Each test machine must carry its maker's name, serial number and supply data where the operator sees them, for the life of the machine.

- Place: the painted steel front of the control desk, which bulges outward with a radius of 621.5 mm about an upright axis.
- The front is 379 mm wide. The plate's middle lies 60 mm below the front's top edge.
- The plate must lie close against the curve, with no edge that catches a sleeve.
- No holes may be made in the front.
- Data differ from machine to machine and are marked later.
- It carries no load but wiping and the odd knock, indoors.
- Quantity: 30 a year.

With no holes allowed, the plate is glued, and a glued plate must match its surface. A flat one 96 wide would stand 96² / (8 x 621.5) = 1.9 mm off at its ends. It is therefore rolled to the front's own 621.5 radius, so that the adhesive layer stays thin and even.

Brass C260 is soft enough to roll and to mark, and it needs no coating indoors. At 0.5 mm the plate bends easily and leaves hardly any edge to catch.

The blank is laser-cut to 96 x 66. Its upper edge lies 27 below the top of the front. It is left plain, so one stock of blanks serves every order and each is marked with its own data.

The part in CadQuery (millimetres):

```python
"""Rating plate."""

import math
import cadquery as cq

SHEET = 1.5
FRONT_R = 620
RATING_W = 96
RATING_H = 66
RATING_T = 0.5

r = FRONT_R + SHEET
outer_r = r + RATING_T
angle = RATING_W / r
c, s = math.cos(angle / 2), math.sin(angle / 2)

result = (
    cq.Workplane("XY", origin=(-r, 0, -RATING_H / 2))
    .moveTo(r * c, -r * s)
    .lineTo(outer_r * c, -outer_r * s)
    .threePointArc((outer_r, 0), (outer_r * c, outer_r * s))
    .lineTo(r * c, r * s)
    .threePointArc((r, 0), (r * c, -r * s))
    .close()
    .extrude(RATING_H)
)
```
